A robot arm carries a scanner whose cable hose runs outside the arm. At the right shoulder a clamp grips the hose, and this part carries the clamp. Yearly need: 4,000.

Datum is the shoulder axis, x forward and z up, in mm.

1. Four supports stand out from the shoulder, with M4 screws and end faces in one upright plane: (0, 34), (22, -28), (-40, -109) and (-46, -148). They belong to two different castings, so expect some scatter.
2. The clamp's foot is 44 wide and 38 high, centred on (0, 2). It is held by two M4 screws from behind, at (0, 13) and (0, -9).
3. The hose runs upright, its centre 60 mm outside the plane of the supports.
4. Allow 50 N at the hose's centre in any direction, for its weight and jerks.
5. Indoor factory air with oil mist; hands reach it during set-up.

All four supports end in one plane and the clamp's foot is flat, so a flat plate does the job without a bend. I cut it by laser from 3 mm mild steel, which is about three times as stiff as aluminium of that thickness.

The outline is a 47 mm radius round the shoulder axis, which backs the whole foot, drawn taut to a 9 mm radius round the lowest support. That long leg matters. The two upper supports form a line about which the hose could tip the plate; the lower two stand 86 and 104 mm off it and stop that.

50 N at about 58 mm gives 2.9 N m. Across the upper clamp hole some 85 mm of width is left, so the stress is about 2,900 / (85 × 3² / 6) = 23 MPa, a tenth of yield.

All six holes are 4.8 mm, which gives the M4 screws 0.8 mm for the castings' scatter. Tumbling takes off the sharp edges, and black paint keeps rust away.

The model, in build123d:

```python
"""Shoulder plate, drawn lying flat: X is forward, Y is up, and the shoulder axis is at (50, 330), not at the origin.

The supports meet the face at Z = 0, the clamp's foot the one at Z = 3.
"""

import math
from functools import cache
from typing import NamedTuple
from build123d import *

def polar(radius, angle, centre=(0, 0)):
    return (centre[0] + radius * math.cos(math.radians(angle)), centre[1] + radius * math.sin(math.radians(angle)))


SHOULDER = (50, 330)  # the shoulder axis, forward of the robot's upright turning axis and above the underside of its foot
DRAFT = math.tan(math.radians(1))
LIFTING_BOSS = (4, 182)
CHEEK_COVER_SCREWS = [polar(56, 25, SHOULDER), polar(56, 125, SHOULDER), (-50, 254), (84, 252), (10, 221)]
SHOULDER_HOLDER = (50, -184, 332)
SHOULDER_PLATE_SCREWS, HOLDER_SCREWS = [(50, 364), (72, 302)], [(11, 0), (-11, 0)]


class Side(NamedTuple):
    """A face of a piece: its plane, and whether it looks along the plane's normal (1) or against it (-1)."""
    plane: Plane
    way: int

    def at(self, point=(0, 0), lift=0):
        return Location(Plane(self.plane.from_local_coords((*point, self.way * lift)), self.plane.x_dir, self.plane.z_dir * self.way))

    def spots(self, points, lift=0):
        return [self.at(p, lift) for p in points]

    def lifted(self, lift):
        return Side(self.plane.offset(self.way * lift), self.way)


def top(z):
    return Side(Plane.XY.offset(z), 1)


def outline(circles, inset=0):
    """A band drawn taut round circles (u, v, radius), listed anticlockwise."""
    discs = [(Vector(u, v), max(r - inset, 0.5), max(inset + 0.5 - r, 0)) for u, v, r in circles]
    normals = []
    for a, b in zip(circles, circles[1:] + circles[:1]):
        normals.append(math.atan2(b[1] - a[1], b[0] - a[0]) - math.acos((a[2] - b[2]) / math.dist(a[:2], b[:2])))
    arcs = []
    for k, (centre, radius, shift) in enumerate(discs):
        start, turn = normals[k - 1], (normals[k] - normals[k - 1]) % math.tau
        ways = [Vector(math.cos(start + f * turn), math.sin(start + f * turn)) for f in (0, 0.5, 1)]
        centre -= ways[1] * (shift / math.cos(turn / 2) if shift else 0)
        arcs.append([centre + way * radius for way in ways])
    return Wire([e for a, b in zip(arcs, arcs[1:] + arcs[:1]) for e in (Edge.make_three_point_arc(*a), Edge.make_line(a[2], b[0]))])


def prism(side, circles, height):
    return Solid.extrude(side.plane * Face(outline(circles)), side.plane.z_dir * side.way * height)


def turned(profile):
    """A solid of revolution about Z from (radius, z) corners."""
    points = [p for k, p in enumerate(profile) if math.dist(p, profile[k - 1]) > 1e-6]
    return Solid.revolve(Face(Wire.make_polygon([(r, 0, z) for r, z in points])), 360, Axis.Z)


def bosses(side, points, diameter, length, lean=1.5 * DRAFT):
    """Drafted bosses whose tops lie on a face."""
    boss = turned([(0, 0), (diameter / 2, 0), (diameter / 2 + lean * length, -length), (0, -length)])
    return [at * boss for at in side.spots(points)]


def shifted(points, centre, turn=0):
    return [polar(math.hypot(*p), math.degrees(math.atan2(p[1], p[0])) + turn, centre) for p in points]


def pierce(points, diameter):
    add(bosses(top(20), points, diameter, 40, 0), mode=Mode.SUBTRACT)


SHOULDER_PLATE_FEET = [CHEEK_COVER_SCREWS[4], LIFTING_BOSS]


@cache
def make_shoulder_plate():
    with BuildPart() as part:
        add(prism(top(0), [(*SHOULDER, 47), (*LIFTING_BOSS, 9)], 3))
        pierce(SHOULDER_PLATE_SCREWS + SHOULDER_PLATE_FEET + shifted(HOLDER_SCREWS, SHOULDER_HOLDER[::2], 90), 4.8)
    return part.part


def point(frame, local=(0, 0, 0)):
    return [round(v, 3) for v in (frame * Pos(*local)).position]


def lift(z):
    return Pos(0, 0, z)


result = make_shoulder_plate()
```
